Design the piece that limits how far the exhaust reeds of a vacuum pump open, and clamps them down. Datum: middle screw, on top of the reed; y toward the outlets, z away from the seat.
- Reed: 0.3 mm stainless spring steel. Three tongues, 23 wide at x 0, ±25, run free from y 6 to 52.
- Their bending stress must stay below 270 MPa.
- Outlets: Ø18 at y 40. There the tongues must lift about 4 mm.
- Screws: M5 at x 0, ±25, y 0, heads Ø8.5.
- Available: 91 mm across, y −9.5 to 53.5.
- Gas presses the tongues against it with about 0.1 bar, 72 times a second, in oil mist.
- Quantity: 3,000 a year.

A tongue that hit a straight stop would bend sharply at its root. This stop has a curve for it to roll onto. The tongues are so wide and thin that they bend as plates, which raises the stress by 1 / (1 − 0.3²). With an underside radius of 110 it would be 193,000 × 0.3 / (2 × 110 × 0.91) = 289 MPa, 19 over the limit. So this radius is 120, and that of the top 118: the stress is then 193,000 × 0.3 / (2 × 120 × 0.91) = 265 MPa.

The curve starts at y 4.6, just before the tongues come free, and runs out into a straight slope of 9°. Over the outlet's centre that gives (40 − 14) × tan 9° = 4.1 mm of lift. It opens π × 18 × 4.1 = 232 mm² round a hole of 254.

The foot is flat out to y 4.6, so the screw heads, which reach 4.25, sit square and clamp the reed evenly.

It is laser cut from 2 mm DC01, curved and tumbled. The gas bends it at the edge of the heads with 0.01 × 73 × 46 × 24.8 / (73 × 2² / 6) = 17 MPa, so mild steel is enough. Tumbling takes off burrs that could mark the reed.

CAD program (OpenSCAD, mm):

```openscad
// Reed stop.

$fn = 96;

CLEAR = 5.5;  // M5
OUTLET_XS = [-25, 0, 25];
REED_W = 23;
REED_FOOT = 7;
REED_TIP = 52;
STOP_T = 2;
STOP_KNEE = 14;
STOP_CURVE = 120;
REED_LIFT = 9;  // degrees
ARC_STEPS = 24;
eps = 0.01;

function polar(r, angle) = r * [cos(angle), sin(angle)];

function arc(centre, r, from, to) =
    [for (i = [0 : ARC_STEPS]) centre + polar(r, from + (to - from) * i / ARC_STEPS)];

module drill(places, d, depth) {
    for (p = places)
        translate([p[0], p[1], p[2] - eps])
            cylinder(d = d, h = depth + 2 * eps);
}

// The tongues roll onto its curve, which holds their bending stress to 265 MPa
width = OUTLET_XS[2] - OUTLET_XS[0] + REED_W;
tip = [STOP_KNEE, 0] + polar(REED_TIP - STOP_KNEE, REED_LIFT);
back = polar(STOP_T, 90 + REED_LIFT);
curve_centre = [STOP_KNEE - STOP_CURVE * tan(REED_LIFT / 2), STOP_CURVE];

module section() {
    polygon(concat(
        [[-REED_FOOT, 0]],
        arc(curve_centre, STOP_CURVE, -90, -90 + REED_LIFT),
        [tip, tip + back],
        arc(curve_centre, STOP_CURVE - STOP_T, -90 + REED_LIFT, -90),
        [[-REED_FOOT, STOP_T]]
    ));
}

module stop() {
    difference() {
        rotate([90, 0, 90])
            linear_extrude(height = width, center = true)
                section();
        drill([for (x = OUTLET_XS) [x, 0, 0]], CLEAR, STOP_T);
    }
}

stop();
```
